Keep rain and immersion (IP67) out of the joint between a plastic antenna radome and the flat, painted wall of an equipment box.

The radome's lip is a rounded rectangle, 64 × 116 mm outside and 60 × 112 mm inside. A solid base sits within it, 59.4 × 111.4 mm with 26.7 mm corner radii. The base stands 2 mm proud of the lip and lands on the wall, so the lip always stops 2 mm short. Two M5 screws, inside the base, pull the unit on.

The joint's edge is in full sun, and temperatures run from −20 to +45 °C. The antenna may be changed in the field. Yearly quantity: 200.

Sunlight and cold at an exposed edge point to silicone, which stays soft in both. As closed-cell foam it also needs little force.

The sheet is 3 mm thick in a 2 mm gap, so it is squeezed by a third. The lip bears on about 600 mm²; at roughly 0.1 MPa that is 60 N, which two M5 screws hardly notice.

The ring's inner edge follows the base, 59.4 × 111.4 mm, so the base centres it and no adhesive or screw holes are needed. The band is 3.5 mm wide. It runs under the whole 2 mm lip and shows 1.2 mm outside it, so a slightly shifted ring still seals. It is cut flat from sheet.

The model, in CadQuery:

```python
"""Lower radome gasket."""

import cadquery as cq

FOAM_T = 3
RADOME_GASKET_W = 3.5
RADOME_BOND = 0.3
LOWER_RADOME = dict(z=-108, root=(60, 112, 27), tip=(36, 82, 17.5), length=282, nose=17, screws=35)


def rounded(width, height, radius):
    return cq.Workplane("XY").rect(width, height).extrude(FOAM_T).edges("|Z").fillet(radius)


def grown(size, by):
    return size[0] + 2 * by, size[1] + 2 * by, size[2] + by


sizes = LOWER_RADOME

result = rounded(*grown(sizes["root"], RADOME_GASKET_W - RADOME_BOND)).cut(
    rounded(*grown(sizes["root"], -RADOME_BOND))
)
```
